The cutting head's saddle travels sideways along a steel crossbeam. At each end of its travel a rubber buffer must catch it, and this part holds that buffer. It also anchors the outer end of the bellows that cover the rails. Two go on each machine, 400 a year.

Heights are measured from the beam's front face:

- The saddle's edge, which strikes the buffer, lies between 60 and 85 mm.
- The buffer is 40 mm in diameter and 40 mm long, with an M8 stud 20 mm long.
- Beside the part, the bellows' folds reach up to 56.5 mm. The buffer must not touch them. Shut, the bellows are 33 mm long.
- The bellows' end frame is 1.5 mm thick and has two 5.5 mm holes at 72.5 mm, 36 mm either side of the middle.
- The pad under the rails is welded to the beam too. It is 19 mm high and wider than this part, and ends 2.5 mm from the part's buffer side.

The saddle's drive can push with 2,160 N at its peak. The saddle and all that it carries weigh about 65 kg and run at up to 1 m/s. The beam is a welded steel frame that is stress-relieved and painted as a whole.

A plain block on the beam does both jobs, so it is a sawn piece of flat bar, 105 x 100 x 20 mm, with three tapped holes and a bevelled foot. It is S235 like the beam, and is welded on before the frame is relieved and painted.

**Buffer height.** The M8 hole lies 83 mm above the beam. The buffer's lower edge is then at 63 mm, 6.5 mm clear of the bellows, and the buffer still meets 22 mm of the saddle's 25 mm edge. The block's 105 mm height backs the buffer up to its top at 103 mm. Squeezed 10 mm shorter, the buffer swells by about 4.6 mm at the middle, which leaves 1.9 mm over the folds. With the hole at 78 mm it would cover the saddle's whole edge, but swell 3 mm into the folds.

**Thickness.** At the drive's peak the foot sees 2,160 x 83 = 179 N m. A section of 100 x 20 mm has a modulus of 6,667 mm³, which gives 27 N/mm², far below the yield of 225 that S235 has at this thickness. The stud also gets 20 mm of thread, its whole length.

The catch is harder than the push. At 1 m/s the saddle brings 33 J, and over 10 mm the drive adds 22 J. Rubber of this size takes only about 6 J in 10 mm, so the saddle would run on and crush the bellows. The saddle's designer is therefore asked for a hard polyurethane buffer of the same size, about 95 Shore A, that takes the 55 J in 10 mm. That leaves 30 mm for the bellows, whose designer is asked to make them fold to 28 mm instead of 33. The force then peaks at about 2 x (33 / 0.010 + 2,160) = 10.9 kN. In a bar 15 mm thick that would be 242 N/mm² at the foot, over the 235 at which so thin a bar yields. At 20 mm the foot sees 136 N/mm².

**Bellows.** Two M5 threads match the end frame, with 11.5 mm of metal left to each side edge.

**Weld.** The load pulls on the buffer's side, where the rail pad leaves only 2.5 mm for a weld. A weld of 4 mm throat on the other three sides would see about 180 N/mm² at the drive's peak push, and about 930 at the catch. So both long edges of the foot are bevelled at 45°, down to a 1 mm land in the middle of the bar that the weld melts. The weld then fills the bar's whole thickness, and sees the same 136 N/mm². On the buffer's side it is laid and ground flush before the pad goes on; the beam's designer is asked to weld the frame in that order.

CAD program (build123d, mm):

```python
"""Cross stop. z = 0 lies 60 mm above the beam's front face, level with the saddle's underside; the buffer stands on the face at x = 0."""

from build123d import *


class Screws:
    """A set of like screws: their heads face `way` and bear on the work at `points`."""

    def __init__(self, kind, d, length, way, points):
        self.kind, self.d, self.length, self.way, self.points = kind, d, length, way, points


BUTTON = "Button screw"
TAPPING = "Tapping screw"
RIGHT = (1, 0, 0)


def both(half, middle=0):
    return (middle - half, middle + half)


def grid(xs, ys, zs=0):
    xs, ys, zs = [v if isinstance(v, (list, tuple)) else [v] for v in (xs, ys, zs)]
    return [(x, y, z) for x in xs for y in ys for z in zs]


def facing(way, *points):
    """Places at the points, each with its z along the way."""
    return [Plane(point, z_dir=way).location for point in points]


ALONG_X = Plane.YZ.location  # a piece's z along x, its y up
G_EIGHTH, G_QUARTER, G_HALF = 9.73, 13.16, 20.96  # ISO 228
ST = 4.8
ST_PILOT = 4
GLAND_D = 20  # cable gland M20 x 1.5
PITCH = {4: 0.7, ST: 1.6, 5: 0.8, 6: 1, 8: 1.25, 10: 1.5, 12: 1.75, 16: 2, GLAND_D: 1.5, 30: 3.5, G_EIGHTH: 0.907, G_QUARTER: 1.337, G_HALF: 1.814}
BLOCK_H = 45
SADDLE_T = 25
X_PAD_T = 15
X_BUFFER_AT = Pos(0, 0, 23) * ALONG_X  # so high that the squeezed buffer clears the bellows
X_STOP = (20, 100, 105)
X_STOP_LAND = 1  # between the two weld bevels of its foot
END_FRAME_T = 1.5
BELLOWS_SCREWS = Screws(BUTTON, 5, 10, RIGHT, grid(END_FRAME_T, both(36), SADDLE_T / 2))
CUT = Mode.SUBTRACT
LOW = (Align.CENTER, Align.CENTER, Align.MIN)


def block(xs, ys, zs, mode=Mode.ADD):
    """A box between two values on each axis."""
    with Locations((min(xs), min(ys), min(zs))):
        Box(*(abs(b - a) for a, b in (xs, ys, zs)), align=Align.MIN, mode=mode)


def disc(diameter, z0, z1, at=((0, 0),), mode=Mode.ADD):
    """A cylinder from z0 to z1 at each place."""
    with Locations(*at), Locations((0, 0, min(z0, z1))):
        Cylinder(diameter / 2, abs(z1 - z0), align=LOW, mode=mode)


def bore(diameter, z0, z1, at=((0, 0),)):
    disc(diameter, z0, z1, at, CUT)


def seats(screws, place=Location()):
    return [place * seat for seat in facing(screws.way, *screws.points)]


def tap(screws, place=Location(), past=None):
    """Tapped or pilot holes, to three pitches past the screws' tips if not given."""
    bore(ST_PILOT if screws.kind == TAPPING else screws.d, -screws.length - (past or 3 * PITCH[screws.d]), 0, seats(screws, place))


(thick, width, height), foot = X_STOP, -BLOCK_H - X_PAD_T
with BuildPart() as stop:
    block((-thick, 0), both(width / 2), (foot, foot + height))
    chamfer(stop.edges().filter_by(Axis.Y).group_by(Axis.Z)[0], (thick - X_STOP_LAND) / 2)  # the weld fills the whole thickness
    bore(8, -thick, 0, [X_BUFFER_AT])
    tap(BELLOWS_SCREWS, past=thick)

result = stop.part
```
